Inside a door closer's piston, a sprung ball lets oil escape when someone forces the door. The ball needs a seat, fitted from the piston's end face.
- Pocket in hardened steel, depths from the end face: 4.5 mm across to 2.6, 4.3 to 3.1, then a shoulder down to 3.5.
- Ball: 3 mm steel, on the inner side. Its centre must rest 1.3 mm beyond the shoulder for the spring forces to hold.
- Two settings share this piece: a 4.7 N spring that opens at 27 bar, and a 13.5 N spring that opens at 76 bar.
- Oil pushes from the end face inward, at up to 90 bar.
- A large spring bears on the end face, so nothing may stand proud of it.
- The seat must seal round its outside and never come loose.
- Each closer has two: 100,000 a year.

The hole follows from the springs: 13.5 N / 7.6 MPa is 1.78 mm², and 4.7 N / 2.7 MPa is nearly the same, so 1.5 mm serves both. A 3 mm ball on that edge has its centre √(1.5² − 0.75²) = 1.3 mm beyond it, as asked.

I turn the seat from free-cutting brass, which gives way in a hardened pocket and takes a clean edge for the ball. It is 4.58 across, 0.08 tight in the 4.5 bore, so it seals and holds without a thread. The inner end is reduced to 4.2 for 0.5 mm, with a short cone behind it, to lead it in and to fit the narrower part of the pocket.

At 3 mm long, it sits on the shoulder with its outer face 0.1 below the piston's. Oil pressure presses it against that shoulder. The press fit closes the hole slightly, which raises the opening pressure by a few per cent.

The model, in CadQuery:

```python
"""Relief seat: z = 0 is its outer face, 0.1 below the piston's end face, and z runs inward to the ball's edge."""

import cadquery as cq

RELIEF_SEAT_D = 4.58
RELIEF_SEAT_L = 3
RELIEF_SEAT_HOLE = 1.5
RELIEF_BORE = 4.5


def revolved(profile):
    """A solid of revolution from (diameter, place along the axis) corners."""
    return (
        cq.Workplane("XZ")
        .polyline([(d / 2, z) for d, z in profile])
        .close()
        .revolve(360, (0, 0, 0), (0, 1, 0))
    )


def relief_seat_profile():
    return [
        (RELIEF_BORE - 0.3, RELIEF_SEAT_L),
        (RELIEF_BORE - 0.3, RELIEF_SEAT_L - 0.5),
        (RELIEF_SEAT_D, RELIEF_SEAT_L - 0.7),
        (RELIEF_SEAT_D, 0),
    ]


seat = revolved([(RELIEF_SEAT_HOLE, RELIEF_SEAT_L), *relief_seat_profile(), (RELIEF_SEAT_HOLE, 0)])

result = seat
```
